Please design the pulley for a mower's 1.5 kW generator, 400 a year. The generator should run at 4,200 rpm. An XPZ belt drives it from a pulley of 95 mm datum diameter on an engine that turns at 2,800 rpm.

The generator hangs shaft down. With the belt's middle plane as datum, the shaft's end is 8 mm below it and the deck 19 below. The generator's mounting plate is 28 above. The shaft is 15 in diameter, and its 5 × 5 key, seated 3 deep, reaches from 5.5 below to 19.5 above.

Gravity and vibration try to pull the pulley off the shaft, and there is no thread in the shaft's end. A fitter reaches it only from the side. Dust and clippings are always about.

The speeds give the size: 95 × 2,800 / 4,200 = 63.3, so I take a datum diameter of 63, which turns the generator at 4,220 rpm. At that diameter the standard groove has an angle of 34 degrees. The rim is 67 across and 16 wide.

The 1.5 kW is what the generator gives out. If its efficiency is 85%, the torque is about 1,500 / 0.85 / 442 = 4.0 N m, easy for the 5 mm key. Holding the pulley up is the real task. A 36 mm hub rises to 20 above the belt's plane, 8 below the mounting plate, and makes room for an M5 set screw 12.5 above that plane. The screw presses on the key, so it does not mar the shaft, and a fitter reaches it from the side. It has 8 mm of thread. Vibration would work a dry screw loose and let the pulley drop, so the screw goes in with medium-strength threadlocker.

The lower face is flush with the shaft's end, 11 above the deck. I turn it from free-cutting steel, so that groove and bore run true, then broach the keyway and plate it with zinc.

CAD program (CadQuery, mm):

```python
"""Generator pulley."""

import math
import cadquery as cq

KEY_PLAY = 0.08
BELT_W = 8.5
BELT_PITCH_H = 2
GROOVE_H = 11
DRIVEN_PULLEY = 63
PULLEY_W = 16
DRIVEN_HUB = 36
DRIVEN_H = 28
GENERATOR_SHAFT = 15
SMALL_KEY = 5
SMALL_KEYWAY = 2.3
SET_SCREW_Z = 12.5


def tan(a):
    return math.tan(math.radians(a))


def turned(points):
    """The half section (r, z) of a round piece."""
    return cq.Workplane("XZ").polyline(points).close()


def pulley_groove(pitch_d):
    """The ISO 4183 SPZ groove about z = 0, from its lower lip to its upper: 34 degrees up to a datum diameter of 80, and 38 above."""
    rim, lean = pitch_d / 2 + BELT_PITCH_H, tan((34 if pitch_d <= 80 else 38) / 2)
    lip, floor = BELT_W / 2 + BELT_PITCH_H * lean, BELT_W / 2 - (GROOVE_H - BELT_PITCH_H) * lean
    return [(rim, -lip), (rim - GROOVE_H, -floor), (rim - GROOVE_H, floor), (rim, lip)]


def pulley(pitch_d, hub, top, bore, key, keyway):
    rim, low = pitch_d / 2 + BELT_PITCH_H, -PULLEY_W / 2
    sheave = turned([(bore / 2, low), (rim, low), *pulley_groove(pitch_d), (rim, -low), (hub / 2, -low), (hub / 2, top), (bore / 2 + 0.5, top), (bore / 2, top - 0.5)]).revolve(360, (0, 0, 0), (0, 1, 0))
    key_slot = cq.Workplane("XY", origin=(0, 0, low)).box(bore / 2 + keyway, key + KEY_PLAY, top - low, centered=(False, True, False))
    return sheave.cut(key_slot)


sheave = pulley(DRIVEN_PULLEY, DRIVEN_HUB, DRIVEN_H - PULLEY_W / 2, GENERATOR_SHAFT, SMALL_KEY, SMALL_KEYWAY)
set_screw = cq.Workplane("YZ", origin=(0, 0, SET_SCREW_Z)).circle(5 / 2).extrude(DRIVEN_HUB)

result = sheave.cut(set_screw)
```
